A rear wheel of our block puppy needs an axle that a child can push into the body wall. All distances are from the wall's outer face.

- Wall: 8 mm thick, with a round 4.8 mm socket right through, which has a 0.3 mm lead-in at each mouth.
- Gear: a turning gear reaches up to 5.9 mm out, and the wheel overlaps it in side view. Keep the wheel at least 1.5 mm clear.
- Wheel: 47 mm across the tyre and 7 mm wide, with a bore of about 4.25 mm. It rolls freely at about 100 rpm.
- Keeper: a soft bush, 3.4 mm thick, goes on last. Its hole is a cross with arms 1.4 mm wide and 3.6 mm from tip to tip.

A child pressing on the middle of the toy puts 25 N on the wheel; pressing over one side, up to 50 N. No grease; 100,000 a year.

Four sections in line do the four jobs. A peg 7.4 mm long uses nearly the full depth of the wall, because the wheel's load tries to lever it out. A 7 mm collar, 8.2 mm long, holds the wheel at least 2.3 mm outside the gear while it runs true. The 4 mm journal is 7.4 mm long, so a 7 mm wheel has 0.2 mm of float at each end. Last comes a cross, 3.8 mm over its tips, on which the bush grips by 0.2 mm and cannot turn.

The collar's length allows for a leaning wheel. The 0.25 mm of play in the bore lets the wheel lean, and over the 20 mm from the collar's edge to the tyre's, the rim comes 0.25 / 7 × 20 = 0.7 mm nearer. That leaves 1.6 mm to the gear. A 7.6 mm collar would leave 1.0 mm, 0.5 mm less than asked.

The load acts 11.9 mm from the wall. At 25 N the peg's root sees 25 × 11.9 / 9.7 = 31 MPa, and at 50 N 61 MPa. A sharp corner where the peg meets the collar would more than double the stress there, so repeated presses of even 25 N could start a crack. That corner therefore has a 0.25 mm radius, for which the socket's lead-in has room. The peak is then about twice the plain stress: some 61 MPa at 25 N, just under acetal's yield of about 65 MPa. A single press does no harm then, but acetal stands only some 30 MPa a million times over, so the pins must be tested under repeated presses of 25 N. At 50 N the plain stress alone is close to the limit, so that case must be tested too. Acetal also runs dry against the wheel.

The peg is slightly oval, 4.88 x 4.7 mm, so it springs the socket instead of scraping it. A 2.4 mm bore from the peg's end reaches into the collar and keeps the thick part from sinking. It is injection moulded upright, parted at the foot of the collar.

CAD program (build123d, mm):

```python
"""Wheel pin. A long peg for the wall, a collar that spaces the wheel off the gears, a journal, and a cross for the bush."""

from math import atan2, degrees, radians, tan
from build123d import *

SOCKET = 4.8
GRIP = 0.08
PEG = SOCKET + GRIP
PEG_NARROW = 4.7
PEG_LAND, PEG_RELIEF = 1.6, 0.15  # beyond its land a peg narrows, and only guides
PEG_TIP = 0.5
DRAFT, FINE_DRAFT = 1.0, 0.55
PEG_BORE = 2.4  # upright pegs are hollow
TYRE_WIDE = 7.0
FLOAT = 0.2
JOURNAL = 4.0
PIN_PEG, PIN_COLLAR, PIN_COLLAR_D, PIN_BORE_DEEP = 7.4, 8.2, 7.0, 13.6
PIN_ROUND = 0.25  # where the peg meets the collar; the lead-in of the wall's socket clears it
CROSS_ARM, CROSS_SPAN, CROSS_LONG = 1.4, 3.8, 2.6


def lean(high, draft=DRAFT):
    return high * tan(radians(draft))


def turned(*outline):
    """The solid of revolution about z of an outline of (r, z) corners."""
    with BuildPart() as body:
        with BuildSketch(Plane.XZ):
            Polygon(*outline, align=None)
        revolve(axis=Axis.Z)
    return body.part


def post(d, tip, root, draft=FINE_DRAFT):
    """A drafted boss or core pin, d across at its tip."""
    return turned((0, tip), (d / 2, tip), (d / 2 + lean(abs(root - tip), draft), root), (0, root))


def oval_peg(root, tip):
    """A smooth peg along z, widest along y: a land without draft, a taper and a lead-in."""
    guide = tip - PEG_TIP - PEG_LAND
    with BuildPart() as peg:
        with BuildSketch(Plane.XY.offset(root)):
            SlotOverall(PEG, PEG_NARROW, rotation=90)
        extrude(amount=PEG_LAND - root)
        extrude(peg.faces().sort_by(Axis.Z)[-1], guide, taper=degrees(atan2(PEG_RELIEF / 2, guide)))
        extrude(peg.faces().sort_by(Axis.Z)[-1], PEG_TIP, taper=45)
    return peg.part


PIN_SEAT = PIN_COLLAR + TYRE_WIDE + 2 * FLOAT


def cross(arm, span):
    with BuildSketch() as section:
        Rectangle(span, arm)
        Rectangle(arm, span)
    return section.sketch


collar, taper = PIN_COLLAR_D / 2, lean(TYRE_WIDE / 2, FINE_DRAFT)
with BuildPart() as end:
    extrude(cross(CROSS_ARM, JOURNAL), CROSS_LONG)
    add(turned((0, 0), (CROSS_SPAN / 2, 0), (CROSS_SPAN / 2, CROSS_LONG - PEG_TIP), (CROSS_SPAN / 2 - PEG_TIP, CROSS_LONG), (0, CROSS_LONG)), mode=Mode.INTERSECT)
with BuildPart() as pin:
    add(turned((0, PIN_SEAT), (0, 0), (collar + lean(PIN_COLLAR), 0), (collar, PIN_COLLAR), (JOURNAL / 2 + taper, PIN_COLLAR), (JOURNAL / 2 - taper, PIN_SEAT)))
    add(oval_peg(0, PIN_PEG), rotation=(180, 0, 0))
    foot = pin.edges().filter_by_position(Axis.Z, -PIN_ROUND, PIN_ROUND).sort_by(SortBy.LENGTH)
    fillet(foot[:-1], PIN_ROUND)  # the longest edge is the collar's own rim, which stays sharp
    with Locations((0, 0, PIN_SEAT)):
        add(end.part)
    add(post(PEG_BORE, PIN_BORE_DEEP - PIN_PEG, -PIN_PEG), mode=Mode.SUBTRACT)

result = pin.part
```
